The face of a humanoid's head comes off to reach the camera. Design that face; we build 100 heads a year.

Datum: the crossing of the neck axes; y rearward, z up.
- Helmet: its front edge, seen from the side, runs from the chin (y = -100, z = -94) through (-50, -18) and (-18, 56) to the crown (23, 121). Under the chin, between x = ±23, it is cut away for the neck, and nothing meets your edge there. Continue its surface, which is up to 164 mm wide and comes forward to y = -123. Two M3 screws come through the helmet from behind at x = ±42, z = 70, and meet you at y = -10.
- Camera: 90 x 25 mm with round ends, its window at y = -106, z = 36. The head's frame carries it. Its outer lenses are 32 mm off the middle. Keep at least 35° of view free above and below.

Glossy finish, handled often, no other load.

A face about 220 mm high and curved in every direction would need a costly mould for 100 a year. I have it laser-sintered in PA12, 2 mm thick, smoothed and painted gloss.

The camera sits 16 mm behind the skin, so its view decides the window. An opening 108 x 30 mm leaves 15 mm above and below the lenses: 15 over 16 is 43°. The opening leads back to a 2 mm floor at y = -102, with a hole of 91 x 26 mm. The camera's front passes through with half a millimetre all round, which hides the inside of the head. A shallow groove runs below the window.

Two bosses with threaded inserts meet the helmet's screws at y = -10, and 4 mm ribs tie them to the side walls. No screw shows from the front. The edge simply butts on the helmet, on either side of the helmet's opening. This alone wouldn't hold the chin sideways: the screws have 0.2 mm of play each way in their 3.4 mm holes, 84 mm apart, so that the chin, 160 mm lower, could sit 0.4 / 84 x 160 = 0.8 mm off the helmet's surface. So a tongue inside the edge on each side at z = -60, 10 mm wide and 1.5 mm thick, reaches 5 mm into the helmet. At the edge it lies 0.2 mm inside the helmet's wall. The wall leans, which makes that 0.23 mm sideways, and 0.23 / 130 x 160 = 0.3 mm at the chin. The face must come on straight from the front, over the camera, and the helmet's wall runs 0.8 mm outward in those 5 mm. A tongue that followed it would catch on the helmet's edge, so both run straight back.

The part in CadQuery (millimetres):

```python
"""Visor."""

import math
import cadquery as cq

THIN_WALL = 2
HEAD = [(-94, 7, -96, -84, 2, 2), (-90, 21, -106, -68, 2, 2), (-75, 38, -113, -40, 2.1, 2), (-50, 56, -118, 5, 2.2, 2), (-20, 70, -121, 50, 2.3, 2.1),
        (10, 78, -123, 72, 2.4, 2.2), (42, 82, -122, 81, 2.4, 2.2), (75, 77, -112, 74, 2.3, 2.2), (102, 61, -91, 54, 2.1, 2.1),
        (120, 39, -65, 28, 2, 2), (128, 18, -40, 3, 2, 2), (130, 6, -26, -12, 2, 2)]
VISOR = [(-200, -110), (-111, -110), (-50, -18), (-18, 56), (32, 135), (-200, 135)]  # y, z
EYE_Z, EYE_W, EYE_H = 36, 108, 30
VISOR_GROOVE = [(-48, 8), (-42, -4), (42, -4), (48, 8)]  # x, z; under the camera's window
BOSS_D = 10
TONGUE_Z, TONGUE_T, TONGUE_PLAY = (-65, -55), 1.5, 0.2  # either side of the chin; play inside the helmet's wall
TONGUE_ROOT, TONGUE_REACH = 6, 5  # along y, before and behind the edge
CAMERA_Y = -106
VISOR_SCREWS, VISOR_Y = [(42, 70), (-42, 70)], -10  # x, z


def even(rows, count):
    """Rows at even steps, on curves that pass through the given ones and never overshoot them."""
    steps = [math.hypot(b[0] - a[0], max(abs(v - u) for u, v in zip(a[1:4], b[1:4]))) for a, b in zip(rows, rows[1:])]
    rates = [[(v - u) / h for u, v in zip(a, b)] for a, b, h in zip(rows, rows[1:], steps)]
    slopes = [rates[0], *([2 * p * q / (p + q) if p * q > 0 else 0 for p, q in zip(a, b)] for a, b in zip(rates, rates[1:])), rates[-1]]
    out = []
    for i in range(count):
        s, k = i * sum(steps) / (count - 1), 0
        while k < len(steps) - 1 and s > steps[k]:
            s, k = s - steps[k], k + 1
        t, h = s / steps[k], steps[k]
        out.append([(1 + 2 * t) * (1 - t) ** 2 * a + t * (1 - t) ** 2 * h * p + t * t * (3 - 2 * t) * b + t * t * (t - 1) * h * q
                    for a, b, p, q in zip(rows[k], rows[k + 1], slopes[k], slopes[k + 1])])
    return out


def smooth(rows, inset=0.0, count=26, around=32):
    """A flowing body through superelliptic sections; inset moves its whole surface inward."""
    grid = []
    rows = [(*row, (row[2] + row[3]) / 2) for row in rows]
    for z, half, front, back, full_front, full_back, widest in even(rows, count):
        ring = []
        for k in range(around):
            angle = math.radians(90 + 360 * k / around)
            u, v = math.cos(angle), math.sin(angle)
            power, depth = (full_back, back - widest) if v > 0 else (full_front, widest - front)
            size = (abs(u) ** power + abs(v) ** power) ** (-1 / power)
            ring.append(cq.Vector(half * u * size, widest + depth * v * size, z))
        grid.append(ring)
    wires = []
    for i, ring in enumerate(grid):
        below, above = grid[max(i - 1, 0)], grid[min(i + 1, count - 1)]
        points = [p - (ring[(k + 1) % around] - ring[k - 1]).cross(above[k] - below[k]).normalized() * inset for k, p in enumerate(ring)]
        if i in (0, count - 1):
            points = [cq.Vector(p.x, p.y, points[0].z) for p in points]
        spline = cq.Edge.makeSpline(points, periodic=True, parameters=list(range(around + 1)))
        wires.append(cq.Wire.assembleEdges([spline]))
    return cq.Workplane(obj=cq.Solid.makeLoft(wires))


def head_body(inset=0.0):
    return smooth(HEAD, inset, 22, 24)


def window(width, height, radius, rear):
    """A rounded block at the eyes, from before the face back to y = rear."""
    return (
        cq.Workplane("XZ", origin=(0, rear, EYE_Z))
        .rect(width, height)
        .extrude(140 + rear)
        .edges("|Y")
        .fillet(radius)
    )


def screw_rods(start, length, diameter):
    """Rods on the visor's screws, from y = start towards the front."""
    return cq.Workplane("XZ", origin=(0, start, 0)).pushPoints(VISOR_SCREWS).circle(diameter / 2).extrude(length)


def head_shell():
    ribs = cq.Workplane("XY").pushPoints([(2 * x, VISOR_Y, z) for x, z in VISOR_SCREWS]).box(84, 32, 4)
    room = (
        head_body(THIN_WALL)
        .cut(screw_rods(0, 140, BOSS_D))
        .cut(window(EYE_W + 2 * THIN_WALL, EYE_H + 2 * THIN_WALL, EYE_H / 2 - 0.1 + THIN_WALL, CAMERA_Y + 6))
        .cut(ribs)
    )
    groove = (
        cq.Workplane("XZ", origin=(0, -80, 0))
        .polyline(VISOR_GROOVE)
        .close()
        .extrude(60)
        .edges("|Y and >Z")
        .fillet(3)
        .edges("|Y and <Z")
        .fillet(5)
        .cut(head_body(0.8))
    )
    return (
        head_body()
        .cut(room)
        .cut(screw_rods(VISOR_Y + 1, 8.5, 4))
        .cut(window(EYE_W, EYE_H, EYE_H / 2 - 0.1, CAMERA_Y + 4))
        .cut(groove)
        .cut(window(91, 26, 12.9, -90))
    )


def visor_front():
    """All that lies before the visor's edge."""
    return (
        cq.Workplane("YZ", origin=(-100, 0, 0))
        .polyline(VISOR)
        .close()
        .extrude(200)
        .edges(cq.selectors.BoxSelector((-1, -51, -19), (1, -17, 57)))
        .fillet(150)
    )


def visor_zone():
    """The bosses of the visor's screws part square to them."""
    front = screw_rods(VISOR_Y, 8, BOSS_D + 1)
    rear = screw_rods(VISOR_Y + 8, 8, BOSS_D + 1)
    return visor_front().union(front).cut(rear)


def chin_room(inset):
    """The room inside the chin's edge, drawn straight along y: so the tongues pass the helmet's edge, and run into the visor's own wall in front."""
    behind = (
        cq.Workplane("XY", origin=(0, -50, TONGUE_Z[0]))
        .box(180, 140, TONGUE_Z[1] - TONGUE_Z[0], centered=(True, True, False))
        .cut(visor_front())
    )
    section = behind.intersect(head_body(inset)).faces("<Y").val()
    room = cq.Solid.extrudeLinear(section, cq.Vector(0, TONGUE_ROOT + TONGUE_REACH, 0))
    return cq.Workplane(obj=room).translate((0, -TONGUE_ROOT, 0))


# a tongue on each side
tongues = chin_room(THIN_WALL + TONGUE_PLAY).cut(chin_room(THIN_WALL + TONGUE_PLAY + TONGUE_T))

result = head_shell().intersect(visor_zone()).union(tongues)
```
